An underwater vehicle hangs from one bail above its pressure hull. This part passes half the lifting load into the hull tube, 50 mm aft of the bail.

All sizes are from the hull's axis.
- Tube: 5052 aluminium, 620 mm outside, rolled, so not perfectly round. Its wall must not be drilled.
- Two saddle bars run lengthwise on top, each 40 mm wide and 20 mm high. Their undersides are 333 mm up and their centres 40 mm to each side. Each has a countersunk hole for an M10 × 35 screw above this part.
- The bail's plate covers the middle, its underside 353 mm up.
- A flat sonar beam, 164 mm wide, passes each flank 351 mm out, on a normal 17° below horizontal.
- Skin inside: radius 359 mm.
- Load: 16 kN upward, shared by both bars.
- Sea water. 6 a year.

The load enters at two screws and must spread round a tube that can't be drilled, so the part is a full ring welded to the tube. It is laser-cut from 20 mm 6061-T6 plate, which leaves 5 mm of metal on each side of an M10 thread.

The bore is 620.3 mm. An 8 mm split at the keel lets the ring spring over a tube that isn't quite round; it is then drawn tight and welded shut.

Two notches, with floors 333 mm up, seat the saddle bars. Between them the rim is cut to 352 mm, 1 mm under the bail's plate. Flats at 350 mm clear the sonar beams, and each flat has an 18 mm notch. Elsewhere the rim has a radius of 358.8 mm, just inside the skin.

Each screw carries 8 kN. Its thread is drilled after welding, to a depth stop: the drill's point ends about 2 mm short of the tube.

CAD program (CadQuery, mm):

```python
"""Lift rib. The finished part has its origin on the hull's axis, in the aft face; y points up and z forward."""

import cadquery as cq

BODY_R = 365
SKIN = 6
SONAR_TILT = 17
SONAR_SEAT = 350
LOOM_Y, LOOM_DEPTH = 58, 342  # a notch for the sonar's cable, which rings farther forward need; no cable passes this one
HULL_D = 620
RIB_T = 20
RIB_SPLIT = 8  # each rib is split at the keel: sprung over the rolled tube, drawn tight on it in the jig, and welded shut
FRAME_R = BODY_R - SKIN - 0.2
SADDLE_W = 40
SADDLE_H = 20
SADDLE_Y = 40
SADDLE_Z = 333
SADDLE_SCREW_D = 10
SADDLE_SCREW_L = 35
PITCH = 1.5


def ring(bore):
    """The rim lies just inside the skin, two flats clear the sonar beams and two notches seat the saddle bars."""
    body = cq.Workplane("XY").circle(FRAME_R).circle(bore / 2).extrude(RIB_T)
    body = body.cut(cq.Workplane("XY").center(0, SADDLE_Z + SADDLE_H + 9).rect(2 * SADDLE_Y, 20).extrude(RIB_T))

    sonar = (
        cq.Workplane("XY")
        .center(SONAR_SEAT + 20, 0)
        .rect(40, 400)
        .extrude(RIB_T)
        .union(cq.Workplane("XY").center(LOOM_DEPTH + 20, LOOM_Y).slot2D(40 + 18, 18).extrude(RIB_T))
        .rotate((0, 0, 0), (0, 0, 1), -SONAR_TILT)
    )
    saddle = (
        cq.Workplane("XY")
        .center(SADDLE_Y, SADDLE_Z + 30)
        .rect(SADDLE_W + 19, 60)
        .extrude(RIB_T)
        .edges("|Z")
        .fillet(9)
    )
    for notch in (sonar, saddle):
        body = body.cut(notch).cut(notch.mirror("YZ"))
    return body


def tapped(x, y, size, deep):
    """A tapped hole that runs down along -y from (x, y), midway through the rib's thickness."""
    d = size - PITCH
    depth = deep + 2 * PITCH
    lead = max(2, d / 4)
    return (
        cq.Workplane("XY", origin=(x, y, RIB_T / 2))
        .polyline(
            [
                (0, lead),
                (size / 2, lead),
                (size / 2, -deep),
                (d / 2, -deep),
                (d / 2, -depth),
                (0, -depth - 0.3 * d),
            ]
        )
        .close()
        .revolve(360, (0, 0, 0), (0, 1, 0))
    )


result = ring(HULL_D + 0.3).cut(
    cq.Workplane("XY").center(0, -HULL_D / 2).rect(RIB_SPLIT, FRAME_R).extrude(RIB_T)
)

for x in (SADDLE_Y, -SADDLE_Y):
    result = result.cut(tapped(x, SADDLE_Z, SADDLE_SCREW_D, SADDLE_SCREW_L - SADDLE_H + 2 * PITCH))
```
